This part joins a screw-driven carriage to the two bars that bend a patient's knee.

Datum: the screw's axis is z = 0, y is across, and x = 0 is the plane of the pivots.

- Carriage: 62 mm wide. Its top at z = 20 has a cross groove 20.1 wide, down to z = 18, with M5 threads at y = ±19.5, 11 deep.
- Bars: they pivot on M8 bolts at z = 54. Each bar turns on a sleeve 7 mm long, centred at y = ±38. The sleeve's outer end bears on this part, and the bolt comes from outside.
- A fixed cover strip runs above the carriage between the bars. Its lower edge is at z = 34.
- The channel's side walls reach up to z = 9, at y = ±33 to ±40.
- Load: 650 N along x in either direction, with up to 375 N up or down, half at each pivot.
- Ten a year, indoors.

The cover strip must pass between the pivots, so the part is a U: a low crossbar with two lugs. The crossbar's top is at z = 30, 4 mm under the strip. The lugs' inner faces are at y = ±41.5, where the sleeves end.

Each lug is 7 × 20 mm. With 325 N acting 24 mm above the crossbar, the stress is 7,800 / 467 = 17 MPa, which is low for 6061-T6.

The feet are the harder place. The load tilts the yoke about its 20 mm seat: 650 × 36 / 10 = 2,340 N, or 1,170 N on each M5 screw, and the bars' lift adds up to 190 N. Their heads are sunk 5.5 mm and have 6.5 mm of metal beneath. The groove takes the thrust, and short skirts over the carriage's sides centre the yoke.

It is milled from 25 mm flat bar and faced to 20 mm on both sides, because bar bought at 20 mm can be off by more than the groove's 0.1 mm of play. Both pivot holes are drilled in one pass, so they line up.

The model, in build123d:

```python
"""Yoke."""

from build123d import *

HIP_Z, RISE = 45, 63  # the hip pivot above the floor, this part's pivots above the hip pivot
CLEAR = {2: 2.4, 3: 3.4, 4: 4.5, 5: 5.5, 6: 6.6, 8: 8.2}
BAR_T = 5
NARROW_Y = 38
SIDE_GAP = 1
SLEEVE_L = BAR_T + 2 * SIDE_GAP
AXIS_Z = 54
SEAT_PLAY = 0.05
CAR_W = 62
YOKE_T, YOKE_LUG, YOKE_SEAT, YOKE_BOTTOM, YOKE_TOP, YOKE_HEAD, YOKE_CHAMFER = 20, 7, 18, 13, 30, 11, 5
YOKE_IN = NARROW_Y + SLEEVE_L / 2
YOKE_PIVOT = HIP_Z + RISE - AXIS_Z
YOKE_SCREW_Y = 19.5
YOKE_CBORE = (9.5, 5.5)
DOWN = (Align.CENTER, Align.CENTER, Align.MAX)
PX = (1, 0, 0)
NX = (-1, 0, 0)
PY = (0, 1, 0)
PZ = (0, 0, 1)


def facing(point, way):
    """A place on a face that looks along way."""
    return Plane(point, x_dir=PY if way in (PX, NX) else PX, z_dir=way).location


def holes(points, way, d, depth):
    with Locations(*[facing(p, way) for p in points]):
        Cylinder(d / 2, depth, align=DOWN, mode=Mode.SUBTRACT)


def block(x, y, z, mode=Mode.ADD):
    with Locations((min(x), min(y), min(z))):
        Box(abs(x[1] - x[0]), abs(y[1] - y[0]), abs(z[1] - z[0]), align=Align.MIN, mode=mode)


def both(size):
    return -size / 2, size / 2


YOKE_OUT, YOKE_CREST = YOKE_IN + YOKE_LUG, YOKE_PIVOT + YOKE_HEAD
YOKE_HOLES = [(0, y, YOKE_TOP) for y in (-YOKE_SCREW_Y, YOKE_SCREW_Y)]

with BuildPart() as yoke:
    block(both(YOKE_T), (-YOKE_OUT, YOKE_OUT), (YOKE_BOTTOM, YOKE_CREST))
    chamfer(yoke.edges().filter_by(Axis.Y).group_by(Axis.Z)[-1], YOKE_CHAMFER)
    block(both(YOKE_T), (-YOKE_IN, YOKE_IN), (YOKE_TOP, YOKE_CREST), Mode.SUBTRACT)
    block(both(YOKE_T), both(CAR_W + 4 * SEAT_PLAY), (YOKE_BOTTOM, YOKE_SEAT), Mode.SUBTRACT)
    holes([(0, YOKE_OUT, YOKE_PIVOT)], PY, CLEAR[8], 2 * YOKE_OUT)
    holes(YOKE_HOLES, PZ, CLEAR[5], YOKE_TOP - YOKE_SEAT)
    holes(YOKE_HOLES, PZ, *YOKE_CBORE)

result = yoke.part
```
